A drone's battery tray is lifted into a belly bay and slid 16 mm aft, which must plug in both packs by itself. This part holds the packs' plugs and guides the tray. Origin: tray floor, centreline, at the plugs' ears; x forward.

- Plugs: bodies 21 x 10 mm, centred 23.5 mm off centre and 12 mm up. Their ears are 27 mm wide and 3 mm thick. They must float 0.6 mm to find fixed sockets.
- They go in from above, under a 2 mm plate with one M3 screw at the centre.
- Packs, 1.56 kg each, end at x = 26.5. Stop them from shifting aft at 3 g, 46 N each.
- Tray flanges: 102 mm apart outside, 1.2 mm thick, 18.8 mm high.
- The bay is 103 mm wide; the tray may arrive several millimetres off centre.
- M3 screws come up through the floor at 43 mm off centre.
- 40 a year, outdoors.

One piece has to float two plugs, stop two packs and steer the tray. That shape is costly to mill, and at 40 a year a mould wouldn't pay, so it is printed in PA12 powder.

The body is a 14 mm long bar across the tray, 17.6 mm high. Its two pockets are open at the top and 1.2 mm larger than the plugs in width and height, which gives 0.6 mm of float each way. The ear slots are only 3.4 mm long, so the plugs can't retreat when they meet their sockets.

At each end a horn rises to 36 mm. It overhangs the thin flange, level with its outer face, and slopes inward by 7 mm toward its tip, so a tray held off centre slides into place.

Two arms, 5 mm wide, reach forward to 2 mm short of the packs. At 46 N their 5 x 17.6 mm section sees 0.5 MPa. Pockets of 4 mm take brass inserts for the screws.

The part in CadQuery (millimetres):

```python
"""Plug holder. The packs' plugs float in it and find their sockets; its two arms are the packs' rear stop."""

import cadquery as cq

SIDES = (1, -1)  # left, right
M3_HOLE = 3.4
INSERT_D = 4
BELLY = -26
TRAY = 1.2
TRAY_HALF = 51
BATTERY_FLANGE = 20
PACK = (300, 45, 52)
PACK_X = 232
PACK_Y = 23.5
XT90 = (21, 10)
XT90_EARS = (27, 3)
SOCKET_X = 45
SOCKET_Z = -14
SOCKET_LENGTH = 21
PLUG_EARS = 10.5
FLOAT = 0.6
HOLDER_X = SOCKET_X + PLUG_EARS
HOLDER = 14
GUIDE_Y = 39
GUIDE_HIGH = 36
GUIDE_SCREW_Y = 43
HOLDER_TOP = SOCKET_Z + XT90[1] / 2 + FLOAT


def end_block(length, high):
    """Across the battery tray's floor; its two horns overhang the flanges and lead them into the bay."""
    inside, flange = TRAY_HALF - TRAY - 0.3, BATTERY_FLANGE - TRAY + 0.3
    half = [(inside - 2, 0), (inside, 2), (inside, flange), (TRAY_HALF, flange), (TRAY_HALF, flange + 2), (TRAY_HALF - 7, GUIDE_HIGH), (TRAY_HALF - 9, GUIDE_HIGH),
            (GUIDE_Y, flange + 2), (GUIDE_Y, high)]
    return (
        cq.Workplane("YZ")
        .polyline(half + [(-y, z) for y, z in reversed(half)])
        .close()
        .extrude(length / 2, both=True)
        .faces("<Z")
        .workplane(origin=(0, 0, 0))
        .rarray(1, 2 * GUIDE_SCREW_Y, 1, 2)
        .cboreHole(M3_HOLE, INSERT_D, 6, 11)
    )


high = HOLDER_TOP - BELLY
arm_end = PACK_X - PACK[0] / 2 - 2 - HOLDER_X
arms = (
    cq.Workplane("XY")
    .pushPoints([((HOLDER / 2 + arm_end) / 2, s * (GUIDE_Y + 2.5)) for s in SIDES])
    .rect(arm_end - HOLDER / 2, 5)
    .extrude(high)
)

plugs = [(0, s * PACK_Y) for s in SIDES]
pocket_depth = XT90[1] + 2 * FLOAT

result = (
    end_block(HOLDER, high)
    .union(arms)
    .copyWorkplane(cq.Workplane("XY", origin=(0, 0, high)))
    # room for two connectors along X, with their ears
    .pushPoints(plugs)
    .rect(2 * SOCKET_LENGTH, XT90[0] + 2 * FLOAT)
    .cutBlind(-pocket_depth)
    .pushPoints(plugs)
    .rect(XT90_EARS[1] + 0.4, XT90_EARS[0] + 2 * FLOAT)
    .cutBlind(-pocket_depth)
    .pushPoints([(0, 0)])
    .cboreHole(M3_HOLE, INSERT_D, 6)
)
```
